Between a handle and the lid of a small electronics box lies a tray that carries the controller; 200 are made a year. From the middle of its underside, the handle offers M3 threads at x, y = ±9 and 3 mm pegs, 2 mm high, at (−1.5, ±9), while the board is 50 × 50 × 1.2 mm with 3.2 mm holes on a 45 mm square, its underside at z = 4, and a 5.9 × 4.5 mm power plug hangs 8 mm below it at (10, 0). The lid, 57 mm square outside with 2 mm walls, starts at z = 5.2 and is drawn down by M3 screws from below, through the board's holes and into four 9 mm posts of the lid that stand on the board; on the +y side a USB plug body of 10.6 × 8.5 mm enters at x = 12, z = 6.5, with a button at x = −10 and a lamp at x = 2.5.

Everything here stacks vertically, so the tray is a flat PETG print on its underside, 57 mm square and 5 mm high to match the lid.

A 50.6 mm well leaves the board 0.3 mm a side. Four bosses, 8 mm across, hold it at z = 4. The lid's screws pass through them, so the same four screws clamp the board.

The well's floor is 2.4 mm thick, enough to sink the heads of the four handle screws clear of the board. The peg holes are off centre like the pegs, so the tray can't be fitted back to front. An 8.9 × 7.5 mm opening lets the power plug hang into the handle.

Lips 1.5 mm high and 32 mm long stand on each side, 0.2 mm inside the lid's walls, and locate it. On the +y side, lip and rim are cut away for the USB plug; notches in the lip clear the button and lamp.

CAD program (CadQuery, mm):

```python
"""Tray."""

import cadquery as cq

WALL = 2.0
PUSH = 0.2  # a side, between prints that push together
M3_CLEAR = 3.4
M3_COARSE = 3.6
M3_SINK = 6.8
TRAY_SCREWS = [(x, y) for x in (-9.0, 9.0) for y in (-9.0, 9.0)]
PEGS = [(-1.5, -9.0), (-1.5, 9.0)]
BOX, BOX_R, TRAY_H = 57.0, 3.0, 5.0
TRAY_FLOOR, BOSS_H, BOSS_D, LIP_H, LIP_L = 2.4, 4.0, 9.0, 1.5, 32.0
BOARD = 50.0
BOARD_T = 1.2
BOARD_PITCH = 45.0
USB_X, USB_W, USB_H, USB_RISE = 12.0, 12.0, 9.0, 1.3  # room for a Micro-B plug's body of 10.6 x 8.5
BUTTON_X = -10.0
BUTTON_W = 4.4
LAMP_X = 2.5
LAMP_W = 2.4
POWER_X = 10.0
PH_L = 5.9
PH_T = 4.5


def block(xs, ys, zs):
    """A box between two values on each axis."""
    middle = tuple(sum(ends) / 2 for ends in (xs, ys, zs))
    return cq.Workplane("XY").box(*(abs(b - a) for a, b in (xs, ys, zs))).translate(middle)


def about(middle, size):
    return middle - size / 2, middle + size / 2


lip, well = BOX - 2 * WALL - 2 * PUSH, BOARD + 0.6
tray = (
    cq.Workplane("XY")
    .box(BOX, BOX, TRAY_H, centered=(True, True, False))
    .edges("|Z")
    .fillet(BOX_R)
    .faces("<Z")
    .edges()
    .chamfer(0.3)
)
# Lips that locate the lid
for length, width in ((lip, LIP_L), (LIP_L, lip)):
    tray = tray.union(block(about(0, length), about(0, width), (TRAY_H, TRAY_H + LIP_H)))
# Well for the controller, with four bosses
tray = tray.cut(
    block(about(0, well), about(0, well), (TRAY_FLOOR, TRAY_FLOOR + TRAY_H)).edges("|Z").fillet(1)
)
bosses = (
    cq.Workplane("XY")
    .rarray(BOARD_PITCH, BOARD_PITCH, 2, 2)
    .circle(BOSS_D / 2 - 0.5)
    .extrude(BOSS_H)
)
tray = (
    tray.union(bosses)
    .copyWorkplane(cq.Workplane("XY", origin=(0, 0, BOSS_H)))
    .rarray(BOARD_PITCH, BOARD_PITCH, 2, 2)
    .hole(M3_CLEAR)
)
# Fastening to the grip, and openings for the power plug, the USB plug, the button and the lamp
floor = cq.Workplane("XY", origin=(0, 0, TRAY_FLOOR))
tray = (
    tray.copyWorkplane(floor)
    .pushPoints(TRAY_SCREWS)
    .cskHole(M3_COARSE, M3_SINK, 90)
    .copyWorkplane(floor)
    .pushPoints(PEGS)
    .hole(M3_COARSE)
)
tray = tray.cut(block(about(POWER_X, PH_L + 3), about(0, PH_T + 3), (0, TRAY_FLOOR)))
usb_floor = BOSS_H + BOARD_T + USB_RISE - USB_H / 2
tray = tray.cut(block(about(USB_X, USB_W), (BOARD / 2, BOX / 2), (usb_floor, TRAY_H + LIP_H)))
for x, width in ((BUTTON_X, BUTTON_W), (LAMP_X, LAMP_W)):
    tray = tray.cut(block(about(x, width), (BOARD / 2, BOX / 2), (TRAY_H, TRAY_H + LIP_H)))

result = tray
```
